Tool table of a linear axis. x across, y along from its middle; z from the axis's underside.
- Tools: 4 x 6 M4 at 30 mm with 7 mm centring sleeves, 2 x 4 M6 at 48 with 9 mm, 3 x 4 M5 at 37.5 with 8 mm. Load 60 kg, thrust 1,100 N.
- Carriage body below: top at z 77.1, 55.8 wide. M5 threads at x ±24, y 0 and ±46; 5 mm dowels at (16.5, 27) and (-16.5, -27).
- Grease enters the body at x ±20, y ±8. It must be fed from the table's ends, with a tool on.
- Belt clamps, 55.8 wide, slide beneath both ends, y 55 to 95, tops at z 77. The table guides them.
- Beam: 128 wide, top at z 73; sensor slots in its sides below z 46.
- Room: y ±97, 160 wide, up to z 100.
- 200 a year.

Three hole patterns, a guide for the clamps and grease lines all meet in one plate, milled from 6061-T6 and anodised. It is 190 x 141 mm, with its top at z 89.

- A channel 56 wide runs along the underside, its roof at z 77.1. It seats on the body and guides the clamps with 0.1 mm on each side. There the plate is 11.9 thick, elsewhere 15.
- The underside passes 1 mm above the beam. Skirts, 5 thick, hang 1.5 mm off its sides down to z 59. They screen that gap and leave the sensor slots open.
- All 44 threads have chamfered recesses for their sleeves.
- Two nipple seats at each end lead into ducts, 2.4 wide, milled in the channel's roof. The ducts run between the threaded holes to the body's ports. Shallow seats, 6.4 wide, take bonded lids.
- The six fixing screws sink 5.5 mm, clear of any tool.

CAD program (CadQuery, mm):

```python
"""Carriage plate."""

import math

import cadquery as cq

SIDES = (-1, 1)
CLEARANCE = {3: 3.4, 4: 4.5, 5: 5.5, 6: 6.6}
LEAD_IN = 0.4
DOWEL_D = 5
DOWEL_FIT = 0.02  # under size (P7) in the piece that keeps the pin, over size (F7) in the one that comes off it
DOWEL_SLIP = DOWEL_D + DOWEL_FIT
RAIL_X = 20
BLOCK_Y = 31
BLOCK_PORT = 23  # from the block's middle to the grease port in its cap
PLATE_W, PLATE_L, PLATE_T, PLATE_TOP = 141, 190, 15, 89
SKIRT_T, SKIRT_H = 5, 15
PLATE_BEVEL, SKIRT_BEVEL, PLATE_CHAMFER = 3.5, 2.5, 2
NOTCH_W, NOTCH_Z, NOTCH_R = 56, 77.1, 0.75
GRIDS = [(4, 7, 1.6, 30, 4, 6), (6, 9, 2.1, 48, 2, 4), (5, 8, 2.1, 37.5, 3, 4)]
RECESS_CHAMFER = 0.3
PLATE_SCREWS = [(side * 24, row * 46) for side in SIDES for row in (-1, 0, 1)]
M5_SINK_D, PLATE_SINK = 9.5, 5.5
PLATE_DOWELS, PLATE_DOWEL_DEPTH = [(side * 16.5, side * 27) for side in SIDES], 8
NIPPLE_X, NIPPLE_Z = 19, 81.5
NIPPLE_SINK_D = 7
NIPPLE_HEAD_H = 2
NIPPLE_D = 5
NIPPLE_SEAT = 9
GREASE_D, GREASE_Y, GALLERY_DEPTH = 3.4, BLOCK_Y - BLOCK_PORT, 14
DUCT_W, DUCT_X, DUCT_Y = 2.4, 7.75, 82
DUCT = [(NIPPLE_X, DUCT_Y), (DUCT_X, DUCT_Y), (DUCT_X, GREASE_Y), (RAIL_X, GREASE_Y)]
LID_SEAT_W = 6.4
LID_SEAT = 1


def plain_hole(d, depth, lead):
    """The room of a hole with a lead-in, from z = 0 down."""
    profile = [(0, 0), (d / 2 + lead, 0), (d / 2, -lead), (d / 2, -depth), (0, -depth)]
    return cq.Workplane("XZ").polyline(profile).close().revolve(360, (0, 0), (0, 1)).val()


SKIRT_Z = PLATE_TOP - PLATE_T - SKIRT_H
NIPPLES = [(side * NIPPLE_X, NIPPLE_Z) for side in SIDES]


def plate_outline():
    """The carriage plate's outer section in x and z, anticlockwise."""
    edge = PLATE_W / 2
    half = [(edge - SKIRT_BEVEL, SKIRT_Z), (edge, SKIRT_Z + SKIRT_BEVEL), (edge, PLATE_TOP - PLATE_BEVEL), (edge - PLATE_BEVEL, PLATE_TOP)]
    return half + [(-x, z) for x, z in half[::-1]]


def duct_course(width, depth):
    """The room of the rear right grease duct, at that width, from the notch up."""
    course = cq.Workplane("XY", origin=(0, 0, NOTCH_Z))
    for (x0, y0), (x1, y1) in zip(DUCT, DUCT[1:]):
        length = math.hypot(x1 - x0, y1 - y0)
        angle = math.degrees(math.atan2(y1 - y0, x1 - x0))
        course = course.moveTo((x0 + x1) / 2, (y0 + y1) / 2).slot2D(length + width, width, angle).extrude(depth)
    return course


dowel = plain_hole(DOWEL_SLIP, PLATE_DOWEL_DEPTH, LEAD_IN).mirror("XY")
recesses = [plain_hole(recess, depth, RECESS_CHAMFER) for thread, recess, depth, *_ in GRIDS]
ducts = [(LID_SEAT_W, LID_SEAT), (DUCT_W, NIPPLE_Z - NOTCH_Z)]

plate = (
    cq.Workplane("XZ")
    .polyline(plate_outline())
    .close()
    .extrude(PLATE_L / 2, both=True)
    .faces("<Y or >Y")
    .edges()
    .chamfer(PLATE_CHAMFER)
)
section = cq.Workplane("XZ", origin=(0, 0, SKIRT_Z))
channel = section.rect(PLATE_W - 2 * SKIRT_T, 2 * SKIRT_H).extrude(PLATE_L / 2, both=True)
notch = (
    cq.Workplane("XZ", origin=(0, 0, SKIRT_Z))
    .rect(NOTCH_W, 2 * (NOTCH_Z - SKIRT_Z))
    .extrude(PLATE_L / 2, both=True)
    .edges("|Y")
    .fillet(NOTCH_R)
)
plate = plate.cut(channel).cut(notch)

top = cq.Workplane("XY", origin=(0, 0, PLATE_TOP))
for (thread, *_, pitch, columns, rows), recess in zip(GRIDS, recesses):
    rooms = top.rarray(pitch, pitch, columns, rows).eachpoint(lambda at: recess.moved(at), True)
    plate = plate.copyWorkplane(top).rarray(pitch, pitch, columns, rows).hole(thread).cut(rooms)
plate = plate.copyWorkplane(top).pushPoints(PLATE_SCREWS).cboreHole(CLEARANCE[5], M5_SINK_D, PLATE_SINK)
plate = plate.cut(
    cq.Workplane("XY", origin=(0, 0, NOTCH_Z)).pushPoints(PLATE_DOWELS).eachpoint(lambda at: dowel.moved(at), True)
)

# nipple seats and galleries, and the four ducts with the seats of their lids
for end in SIDES:
    for d, depth in [(NIPPLE_SINK_D, NIPPLE_HEAD_H), (NIPPLE_D, NIPPLE_SEAT), (GREASE_D, GALLERY_DEPTH)]:
        plate = plate.cut(
            cq.Workplane("XZ", origin=(0, end * PLATE_L / 2, 0)).pushPoints(NIPPLES).circle(d / 2).extrude(end * depth)
        )
for width, depth in ducts:
    plate = plate.cut(duct_course(width, depth).mirror("YZ", union=True).mirror("XZ", union=True))

result = plate
```
